When the toy tank fires, a 5 mm red lamp flashes behind this lens in the muzzle. Take the back of the muzzle's floor as datum, with z forward: the floor is 1.2 mm thick and has a 12.1 mm hole, the muzzle's rim stands at least 4 mm in front of the datum, and the lamp's tip reaches z = 0.6 on the axis. Behind the floor there is room out to 8 mm radius. The lens should look like a gun's optic even when dark, survive knocks, and never come out of the front, where a child could swallow it. 100,000 a year.

Polycarbonate is clear and hard to crack, and a polished mould gives the optical faces directly.

A flange 14 mm across and 1.1 mm thick lies behind the floor and is glued there. It is wider than the hole, so the lens can't leave forwards even if the glue fails. The body fills the hole at 12 mm and tapers slightly toward the front.

The front ends at z = 3.4, behind the muzzle's rim, which takes the knocks. Two raised rings round a small dome catch the light and give the look of an optic. The grooves between them leave 1.2 mm of material.

From behind, the lens is hollowed to z = 1.1, so the lamp's tip sits 0.5 mm away from it. The gate is on the flange, outside the light's path.

The part in build123d (millimetres):

```python
"""Lens. Two rings round a small dome; z = 0 is the face of its flange that lies against the muzzle."""

from build123d import *

THIN = 1.2
MUZZLE_FLOOR = 42.8
LENS_D, LENS_FRONT = 12, 45
MUZZLE_PLATE = MUZZLE_FLOOR - THIN      # the back of its floor

r, front = LENS_D / 2, LENS_FRONT - MUZZLE_PLATE
with BuildPart() as lens:
    with BuildSketch(Plane.XZ):
        with BuildLine():
            Polyline((2.5, front - 1.1), (2.7, front - 0.2), (3.7, front - 0.2), (3.9, front - 1.1), (4.7, front - 1.1), (4.9, front), (r - 0.3, front), (r - 0.05, front - 0.4),
                     (r, 0), (r + 1, 0), (r + 1, -1.1), (r - 1.2, -1.1), (r - 1.3, front - 2.3), (0, front - 2.3), (0, front - 0.3))
            RadiusArc((0, front - 0.3), (2.5, front - 1.1), 4.31)
        make_face()
    revolve(axis=Axis.Z)

result = lens.part
```
